A drone's landing leg bolts up to a metal keel inside the body, but a thin polycarbonate belly skin lies between them. This part fills the gap, so that the leg's bracket bears on the keel and not on the skin.

- Datum: the aircraft's centre line; x runs outward to the leg.
- The keel's floor is 2.0 mm above the bracket's face. The skin between is 1.7 mm thick.
- The window in the skin is 46 mm along x by 57 mm, centred at x = 64, with corners of 5.5 mm.
- Four M4 screws pass at x = 48 and 80, 19 mm either side of the centre.
- A hard landing pushes the foot up with 520 N at x = 235.
- The part must stay in place on the keel while the skin is fitted over it.
- Outdoor use, light rain.
- 120 a year.

The pad has to fill exactly 2 mm and stay that thick under screw load, which a plastic shim would not do as it creeps. So it is laser-cut from 2 mm 6061 sheet, tumbled and anodised, with no machining.

The foot's push tips the bracket about the pad's outer edge, near x = 86. With 520 N × 149 mm = 77 N m, the two inner screws pull about 1 kN each, and nearly 3 kN presses on that edge. Spread over a strip 56 × 10 mm this is only 5 MPa.

The outline is 45 × 56 mm with 5 mm corners, which leaves 0.5 mm to the window all round, so the skin is never pinched. Adhesive on its upper face holds it to the keel. Screw holes are 4.5 mm. An 18 mm hole in the middle removes metal that no screw presses on.

The part in CadQuery (millimetres):

```python
"""Leg pad. Under the keel's floor: the leg's bracket bears on it, metal to metal."""

import cadquery as cq

M4_CLEAR = 4.5
PLATE_T = 2
BRACKET_W = 56
BRACKET_BOLTS = [(x, y) for x in (48, 80) for y in (-19, 19)]
LEG_PAD_X = 64
LEG_PAD_L = 45
LEG_PAD_CORNER = 5
LEG_PAD_EYE = 18
thickness = PLATE_T
hole = M4_CLEAR

plate = (
    cq.Workplane("XY")
    .center(LEG_PAD_X, 0)
    .rect(LEG_PAD_L, BRACKET_W)
    .extrude(thickness)
    .edges("|Z")
    .fillet(LEG_PAD_CORNER)
)
eye = cq.Workplane("XY").center(LEG_PAD_X, 0).circle(LEG_PAD_EYE / 2).extrude(thickness)
bolts = cq.Workplane("XY").pushPoints(BRACKET_BOLTS).circle(hole / 2).extrude(thickness)

result = plate.cut(eye).cut(bolts)
```
